The hollow upper arm of a welding robot has a 98 mm round opening at the elbow, which must be closed against dust while two cables and a grease pipe pass through. Taking the opening's axis as centre and 0° as the arm's direction away from the shoulder, counter-clockwise from outside, the rim has six M4 threads on a 111 mm circle from 30°. The 14 mm pipe comes out on the axis through an 18 mm grommet for a 4 mm wall. The cables, 10 mm thick, pass 24 mm from the axis at 115° and 295° in M16 × 1.5 glands with 20 mm hexagons and lock nuts; they flex outside as the elbow moves and tug on the glands. We build 300 arms a year.

A flat disc does everything asked here, so it is laser cut from 4 mm mild steel, the wall the grommet is made for. At 124 mm diameter it covers the rim 13 mm wide all round, and the six screw holes lie in the middle of that land.

The centre has a plain 18 mm hole for the grommet. The two gland holes are tapped M16 × 1.5. Four millimetres give only 2.7 turns, enough to place the gland; the lock nut behind takes the tug of the cables.

At 24 mm from the axis the glands' 20 mm hexagons, 23 mm over the corners, still turn beside the grommet's 22 mm collar with about 1.5 mm to spare.

The part in OpenSCAD (millimetres):

```openscad
// Elbow lid.

$fn = 192;

CLEAR = 4.5;  // M4
SHEET = 4;  // steel plates and lids
GLAND_THREAD = [16, 1.5];
PIPE_HOLE = 18;
LID_RIM = 13;
LID_GLAND_AT = [48, 115];
mouth = 98;

// n holes of diameter d on a pitch circle
module holes(pcd, n, start, d) {
    for (k = [0 : n - 1])
        rotate(start + 360 * k / n)
            translate([pcd / 2, 0])
                circle(d = d);
}

module lid_sketch() {
    difference() {
        circle(r = mouth / 2 + LID_RIM);
        circle(d = PIPE_HOLE);
        holes(mouth + LID_RIM, 6, 30, CLEAR);
        // glands
        holes(LID_GLAND_AT[0], 2, LID_GLAND_AT[1], GLAND_THREAD[0]);
    }
}

linear_extrude(SHEET)
    lid_sketch();
```
